At a robot's elbow joint, screws clamp a cast aluminium arm to a gear unit in three equal groups. The alloy yields at about 170 MPa, and the bare screw heads would sink into it.

For one group, measured from the centre of its milled pocket, x pointing away from the joint's axis:
- Pocket: 38 mm along x, 68 mm across, corner radius 16 mm, flat floor.
- Two M10 screws at x −9.0, y ±10.1; tightened to 55 N m; head 16 mm.
- Four M8 screws at x 9.5, y ±8.7 and x 5.3, y ±25.4; 30 N m; head 13 mm.
- Screw lengths leave up to 4 mm under the heads.
- The pocket is open to shop air and some splash.

With three groups in each robot, 1,500 pieces are needed a year.

At 55 N m an M10 pulls about 27.5 kN. Its head bears on only 106 mm² round the hole, which is some 260 MPa and well over the alloy's yield. The load must spread before it reaches the casting.

One plate under all six heads does this and cannot turn or get lost like loose washers. At 3 mm thick it widens the M10's footprint from 16 to about 22 mm, and the pressure falls to roughly 100 MPa; under the M8 heads it is a little less. C45 keeps the heads from denting the plate itself.

The outline is 37 × 67 mm with 15.5 mm corners, half a millimetre inside the pocket all round. Holes are 11 and 9 mm, with at least 3 mm of metal to the edge. It is a flat laser-cut blank, tumbled to take off the burr, then zinc plated against splash.

The part in FreeCAD (millimetres):

```python
"""J3 screw plate."""

import math
import FreeCAD as App
import Part
from FreeCAD import Vector


def polar(radius, angle):
    return radius * math.cos(math.radians(angle)), radius * math.sin(math.radians(angle))


CLEAR = {3: 3.4, 4: 4.5, 5: 5.5, 6: 6.6, 8: 9, 10: 11, 12: 13.5}
PANEL_SHEET = 3.04
INNER = (53, 10)  # radius and thread of each cluster's two large screws
OUTER = (71, 8)  # radius and thread of its four small ones
CLUSTER_INNER, CLUSTER_OUTER = (-11, 11), (-21, -7, 7, 21)
CLUSTER_SEAT, CLUSTER_CORNER = (38, 68), 16
REACH = 61  # from the unit's axis to the plate's centre


def holes_for(screws, angles):
    """Holes through the plate, under a set of screws."""
    radius, thread = screws
    holes = []
    for angle in angles:
        x, y = polar(radius, angle)
        holes.append(Part.makeCylinder(CLEAR[thread] / 2, PANEL_SHEET + 2, Vector(x - REACH, y, -1)))
    return holes


def cluster_plate():
    """It spreads the preload of six screws over the casting."""
    width, length = (size - 1 for size in CLUSTER_SEAT)
    plate = Part.makeBox(width, length, PANEL_SHEET, Vector(-width / 2, -length / 2, 0))
    corners = [e for e in plate.Edges if e.BoundBox.ZLength > PANEL_SHEET / 2]
    plate = plate.makeFillet(CLUSTER_CORNER - 0.5, corners)
    return plate.cut(holes_for(INNER, CLUSTER_INNER) + holes_for(OUTER, CLUSTER_OUTER))


result = cluster_plate()
Part.show(result)
```
